This gear takes a toy motor's drive round a corner and passes it on, slower. Heights are from the lower stop on its fixed 2 mm steel pin.

- Input: a 10-tooth pinion, module 0.5, 20 degrees, profile shifted out by 0.15 mm. Its axis is level, crosses the pin's line at height 7.2, and its teeth cover 6.2 to 10.2 mm from the pin. Reduction 3.2:1.
- Output: a 36-tooth spur wheel, module 0.5, profile shifted in by 0.15 mm, on an axis 11.4 mm away, its teeth from height 0.3 to 2.3. Reduction 3.6:1.
- That wheel's hub and its stop leave a radius of 9.3 mm free above its teeth.
- Upper stop at 5.65.
- 2,190 rpm; 7.4 mN·m with the motor stalled.
- Greased once for life. 100,000 a year.

Two ratios on one pin call for a compound gear: 32 face teeth above, a 10-tooth pinion below. Moulded as one piece in acetal, they can't slip on each other, and the bore runs on the steel pin with 0.2 mm of play.

The lower pinion is 2.8 mm long and covers the 2 mm wheel with margin at both ends. Stalled, its tooth force is 7.4/2.5 = 3 N. Its profile is shifted outward by 0.15 mm, because ten plain teeth would be weak at the root.

Above it, a disc of 18 mm carries the crown. It passes over the spur wheel's teeth and stays within the free radius. The face teeth lie between radii of 7.9 and 8.8 mm. They are kept short because their right shape changes with the radius.

A 4.4 mm hub brings the height to 5.4 mm, which leaves 0.25 mm between the stops.

The part in build123d (millimetres):

```python
"""First gear. Crown for the motor's pinion, over a pinion for the second gear.

Z = 0 is the gear's lower end, drawn 0.1 above the lower stop, so heights here are 0.1 less than the brief's.
"""

import math
from functools import cache
from build123d import *

PIN_DRAFT = 0.5
PLAY = 0.2
SHAFT_D = 2
MODULE, PRESSURE, BACKLASH, SHIFT = 0.5, 20, 0.12, 0.3
PINION_T = 10
FIRST_T = 32
CROWN_T = 24
CROWN_OUT = {FIRST_T: 0.8, CROWN_T: 1.2}  # how far face teeth reach beyond their pitch circle
MOTOR_Z = 37
FIRST_Z = 29.9
HUB_D = 4.4


def slope(angle):
    return math.tan(math.radians(angle))


def polar(r, angle):
    return r * math.cos(math.radians(angle)), r * math.sin(math.radians(angle))


def post(at, z0, z1, d, draft=PIN_DRAFT):
    """A boss or core pin along Z: d across at z0, narrowing toward z1 by the draft."""
    plane, length = Plane((*at[:2], z0), x_dir=(1, 0, 0), z_dir=(0, 0, z1 - z0)), abs(z1 - z0)
    return Solid.make_cone(d / 2, d / 2 - length * slope(draft), length, plane) if draft else Solid.make_cylinder(d / 2, length, plane)


def turned(points, axis=Axis.Z):
    """A solid of revolution through (radius, distance along the axis)."""
    plane = Plane(axis.position, z_dir=axis.direction)
    profile = Face(Wire.make_polygon([plane.from_local_coords((r, 0, h)) for r, h in points]))
    return Solid.revolve(profile, 360, axis)


def involute(angle):
    return math.tan(angle) - angle


def half_tooth(teeth, shift, r):
    """Half the angle that a tooth takes at radius r."""
    pitch, pressure = MODULE * teeth / 2, math.radians(PRESSURE)
    base = pitch * math.cos(pressure)
    thick = MODULE * (math.pi / 2 + 2 * shift * math.tan(pressure)) - BACKLASH / 2
    return thick / (2 * pitch) + involute(pressure) - involute(math.acos(min(base / r, 1)))


@cache
def spur(teeth, shift):
    """An involute outline with a tooth on +X."""
    pitch = MODULE * teeth / 2
    tip, root = pitch + MODULE * (0.95 + shift), pitch - MODULE * (1.25 - shift)
    start = max(pitch * math.cos(math.radians(PRESSURE)), root + 0.15)
    flank = [(r, math.degrees(half_tooth(teeth, shift, r))) for r in (start, (start + tip) / 2, tip)]
    foot = flank[0][1] + math.degrees(0.06 / root)
    with BuildSketch() as outline:
        with BuildLine():
            for k in range(teeth):
                a, step = 360 * k / teeth, 360 / teeth
                for s in (-1, 1):
                    Line(polar(root, a + s * foot), polar(start, a + s * flank[0][1]))
                    ThreePointArc(*[polar(r, a + s * h) for r, h in flank])
                Line(polar(tip, a - flank[2][1]), polar(tip, a + flank[2][1]))
                Line(polar(root, a + foot), polar(root, a + step - foot))
        make_face()
    return outline.sketch


def crown_radii(teeth):
    return MODULE * teeth / 2 - 0.1, MODULE * teeth / 2 + CROWN_OUT[teeth]


def crown_teeth(teeth, mate, shift, root_z):
    """Face teeth that stand up from root_z, with one on +X: at each radius, the rack that the pinion rolls on there."""
    rolling, base = MODULE * mate / 2, MODULE * mate / 2 * math.cos(math.radians(PRESSURE))
    root, tip, sections = rolling + MODULE * (1.25 + shift), rolling - MODULE * (0.9 - shift), []
    for r in crown_radii(teeth):
        rho = r * mate / teeth
        lean = math.tan(math.acos(base / rho))
        half = lambda u: rho * (math.pi / mate - half_tooth(mate, shift, rho)) - BACKLASH / 2 + (u - rho) * lean
        top = max(tip, rho + (0.1 - half(rho)) / lean)
        wide = min(half(root), math.pi * r / teeth - 0.12)
        foot = min(root, rho + (wide - half(rho)) / lean)
        side = [(wide, root_z - 0.3), (wide, root_z + root - foot + 0.01), (half(top), root_z + root - top)]
        sections.append(Wire.make_polygon([(r, y, z) for y, z in side] + [(r, -y, z) for y, z in side[::-1]]))
    tooth = Solid.make_loft(sections, ruled=True)
    return [Rot(0, 0, 360 * k / teeth) * tooth for k in range(teeth)]


def bore(z0, z1, d):
    """A shaft hole with a lead-in at each end."""
    return turned([(0, z0), (d / 2 + 0.25, z0), (d / 2, z0 + 0.3), (d / 2, z1 - 0.3), (d / 2 + 0.25, z1), (0, z1)])


STEP = 2.8  # a compound gear's pinion, below its wheel
FIRST_ROOT = MOTOR_Z - MODULE * (PINION_T / 2 + 1.25 + SHIFT) - FIRST_Z
FIRST_H = 5.4

with BuildPart() as gear:
    extrude(spur(PINION_T, SHIFT), STEP)
    add(post((0, 0), STEP, FIRST_ROOT, 2 * crown_radii(FIRST_T)[1] + 0.4, 0))
    add(post((0, 0), STEP, FIRST_H, HUB_D, 0))
    add(crown_teeth(FIRST_T, PINION_T, SHIFT, FIRST_ROOT))
    add(bore(0, FIRST_H, SHAFT_D + PLAY), mode=Mode.SUBTRACT)

result = gear.part
```
